Two bars cross at right angles to form the floor stand of a household pedestal fan. This is the one that lies over the other.

- Both bars stand on the floor. At the crossing, mid-length, the other bar is 20 mm wide and 15.8 mm high.
- The pole's 70 mm flange lies over the crossing, its underside 33 mm above the floor. Four M5 screws come from above on a 27 mm radius; two fall on this bar's centreline. The buyer drives them from above, with no second tool to hold a nut.
- A plastic cover rests on the bar. Its openings are 32 mm high, and 22 mm wide at the floor, 20.9 at the top.
- Length: at most 750 mm.
- The centre of mass is 730 mm up and 24 mm off the pole. The fan must stand on a 10 degree slope; aim for 15.
- On an uneven floor this bar alone carries the fan's 35 N. Double it for setting down.
- Dry rooms; 200,000 a year.

Slope sets the length. With 650 mm bars the line between neighbouring ends is (325 + 10)/√2 = 237 mm from the pole, and (237 − 24)/730 is a slope of 16 degrees.

The section is a 20 × 32 mm box of S235 with a 0.6 mm wall. A notch from below, 20.6 wide and 16.2 high, clears the other bar by 0.4 mm in height. What is left there is the weakest section, a channel 15.8 mm high with 75 mm³. The doubled load gives 35 N × 298 mm = 10.4 N m, so 139 MPa against 235.

The wall is thinner than one M5 thread pitch, so the two 7.1 mm holes in the top take rivet nuts. Their 1 mm heads bring the flange to 33 mm.

At this volume the strip is punched, roll formed and seam welded, then powder coated. Small dimples are pressed in near both ends, to hold end plugs. The fan has no such plugs yet: as drawn, these ends stay open, and their bare 0.6 mm edges can cut a foot or a hand; powder covers such edges only thinly.

A moulded PP plug for each end is therefore asked of the plug's designer, and must be ready before the bar is made. Its body is 18.4 × 30.4 mm, which leaves 0.2 mm a side for powder in the 18.8 × 30.8 mm bore. Its sides spring in past the dimples, which stand 0.8 mm into the bore, and catch them in hollows 4 mm from the bar's end, with a hold of 0.6 mm. A 20 × 32 mm rim, 2 mm thick, covers the edges and brings the length to 654 mm, within the 750. The plugs are pushed in at the factory after coating, as the oven would soften them.

The part in CadQuery (millimetres):

```python
"""Upper bar."""

import cadquery as cq

BAR_L, BAR_W, BAR_H, BAR_WALL, BAR_R = 650, 20, 32, 0.6, 1.2
NOTCH_W, NOTCH_H = BAR_W + 0.6, BAR_H / 2 + 0.2
DIMPLE_D, DIMPLE_H, DIMPLES = 3, 0.8, [(s * (BAR_L / 2 - 4), z) for s in (-1, 1) for z in (8, 24)]  # hold the end plugs
BOLT_R = 27
BAR_HOLE = 7.1


def dimple(x, z, s, depth=0.0):
    """A cone which narrows into the bar from the given depth below its side s."""
    return cq.Workplane(
        obj=cq.Solid.makeCone(
            DIMPLE_D / 2,
            DIMPLE_D / 2 - DIMPLE_H,
            DIMPLE_H,
            pnt=cq.Vector(x, s * (BAR_W / 2 - depth), z),
            dir=cq.Vector(0, -s, 0),
        )
    )


bore = (
    cq.Workplane("XY", origin=(0, 0, BAR_H / 2))
    .box(BAR_L, BAR_W - 2 * BAR_WALL, BAR_H - 2 * BAR_WALL)
    .edges("|X")
    .fillet(BAR_R - BAR_WALL)
)
# The upper bar is notched from below and the lower one from above, so that they nest.
notch = cq.Workplane("XY").box(NOTCH_W, 2 * BAR_W, 2 * NOTCH_H)
holes = (
    cq.Workplane("XY", origin=(0, 0, BAR_H / 2))
    .pushPoints([(-BOLT_R, 0), (BOLT_R, 0)])
    .circle(BAR_HOLE / 2)
    .extrude(BAR_H / 2)
)

bar = (
    cq.Workplane("XY", origin=(0, 0, BAR_H / 2))
    .box(BAR_L, BAR_W, BAR_H)
    .edges("|X")
    .fillet(BAR_R)
    .cut(bore)
    .cut(notch)
    .cut(holes)
)

for x, z in DIMPLES:
    for s in (-1, 1):
        bar = bar.union(dimple(x, z, s, BAR_WALL)).cut(dimple(x, z, s))

result = bar
```
